Two butt hinges carry the lid of a wafer saw, and each of their four leaves is screwed through a cast polyurethane wall 4 mm thick. Design what the screws hold in behind that wall. A leaf is 2 mm thick and 50 mm long, and its far edge lies 24 mm from the hinge pin's line; its two M4 screws, 10 mm long, stand 16 mm from that line and 15 mm to each side of the leaf's middle. Behind the wall nothing may come nearer than 7 mm to the pin's line, where a ledge runs. Somebody tugging at the locked lid may put 500 N on one leaf. The place gets wet with slurry, and the part must stay put while a hinge is off. 320 are needed a year.

Threads cut in 4 mm of polyurethane would not last, and loose nuts would drop into the wet room when a hinge comes off. One plate takes both screws, so it cannot turn as they are tightened, and its flat face can be bonded to the wall.

It measures 50 × 14 × 3 mm. The length matches the hinge leaf. The width puts its edge 9 mm from the pin's line, 2 mm clear of the limit. A pull of 500 N square to the wall comes in at the pin and pries the leaf about its far edge, 8 mm beyond the screws, so they pull with 500 × 24 / 8 = 1500 N. That spreads over about 660 mm², or 2.3 MPa on the plastic, which is little for a rigid polyurethane. The screws have 10 − 2 − 4 = 4 mm left behind the wall: they fill the 3 mm of thread, over four turns of M4, and stand out by 1 mm.

Stainless steel 304 stands the slurry without a coating that would clog the threads. The outline and holes are laser-cut, the corners rounded to 3 mm, and the two holes tapped.

The model, in OpenSCAD:

```openscad
// Nut plate. The origin lies midway between the screws, on the face against the wall;
// the hinge pin's line runs along y, 16 mm to one side.

$fn = 96;

PLATE = 3;
HINGE_L = 50;
HINGE_HOLES = 15;

eps = 0.01;

// A box between limits; its edges along z have the radius r.
module block(xs, ys, zs, r) {
    translate([xs[0], ys[0], zs[0]])
        linear_extrude(zs[1] - zs[0])
            offset(r) offset(delta = -r)
                square([xs[1] - xs[0], ys[1] - ys[0]]);
}

difference() {
    block([-7, 7], [-HINGE_L / 2, HINGE_L / 2], [-PLATE, 0], r = 3);
    for (y = [-HINGE_HOLES, HINGE_HOLES])
        translate([0, y, -PLATE - eps])
            cylinder(d = 4, h = PLATE + 2 * eps);
}
```
